- Job: carry a battery holder on top of a small walking toy, tie its two side walls together, and clamp two motor leads.
- Datum: the centre line, level with the drive shaft; sizes run to the rear.
- Side walls: 32 mm apart, 2.5 thick. Each has a slot 13.2 × 2.7 mm, centred at 31. A 2.3 × 6 mm screw with a washer head comes through each slot from outside and must find a hold.
- Holder: 31.6 × 58 mm, centred at 20.5. Its two screws, 2.3 mm and reaching 4 mm below its underside, stand at 5.5 and 35.5.
- Underneath: upright plates from 14 to 16.5 and from 41.5 to 44. The rear one has two open notches, 1.1 deep, with a 1.2 mm lead in each. The motor's top lies 2.5 mm below the deck's underside.
- Load: 52 g of holder and cells, shaken at each step.
- 50,000 a year, assembled by a child with a screwdriver.

The deck is a flat plate with everything cut square through it, so laser-cut 2.5 mm plywood suits. That thickness also fits the wall slots.

It is 32 mm wide to fill the space between the walls, and runs from 0.5 to 44. The rear edge is flush with the rear upright, so the deck covers the lead notches fully and, when it sits down on the uprights, squeezes each lead by 0.1 mm. The wall slots leave the tabs 0.1 mm to rise, which would free the leads, so the deck must be pressed down while the side screws are tightened. At the front it leaves 4.1 mm of wood ahead of the first screw pilot.

Each 13 mm tab stops 0.3 mm under the wall's outer face, so the screw pulls the wall tight against the deck. A 1.8 mm slit in the tab lets the 2.3 mm screw cut its own thread, with no nut to lose.

The holder's pilots are 1.8 mm too. They give only 2.5 mm of bite, which is thin but carries just 52 g. The screw tips pass 1.5 mm through, and the rear one clears the motor by 1 mm.

The model, in build123d:

```python
"""Deck."""

from build123d import *

PLY = 2.5
INSIDE = 32  # between the side plates
BODY_HALF = INSIDE / 2 + PLY
CAN_LENGTH = 20
CAP_LENGTH = 5
MOTOR_LENGTH = CAN_LENGTH + CAP_LENGTH
FRONT_BULKHEAD = 14
MOTOR_FACE = FRONT_BULKHEAD + PLY
REAR_BULKHEAD = MOTOR_FACE + MOTOR_LENGTH
DECK_FRONT, DECK_REAR = 0.5, REAR_BULKHEAD + PLY
DECK_TAB_AT, DECK_TAB = 31, 13
TAB_SHORT = 0.3  # tabs end under the surface, so that the screws squeeze the side plates
SLIT, SLIT_DEPTH, PILOT = 1.8, 7, 1.8
HOLDER_AT = 20.5
HOLDER_SCREW_PITCH = 30


def tabbed_blank(length, middle, tab, tab_at):
    """A cross plate with a slit tab on each side."""
    with BuildSketch() as blank:
        with Locations((0, middle)):
            Rectangle(INSIDE, length)
        with Locations((0, tab_at)):
            Rectangle(2 * (BODY_HALF - TAB_SHORT), tab)
        with Locations((-BODY_HALF, tab_at), (BODY_HALF, tab_at)):
            Rectangle(2 * SLIT_DEPTH, SLIT, mode=Mode.SUBTRACT)
    return blank.sketch


blank = tabbed_blank(DECK_REAR - DECK_FRONT, (DECK_FRONT + DECK_REAR) / 2, DECK_TAB, DECK_TAB_AT)
with BuildPart() as deck:
    with BuildSketch():
        add(blank)
        with Locations((0, HOLDER_AT)), GridLocations(0, HOLDER_SCREW_PITCH, 1, 2):
            Circle(PILOT / 2, mode=Mode.SUBTRACT)
    extrude(amount=PLY)

result = deck.part
```
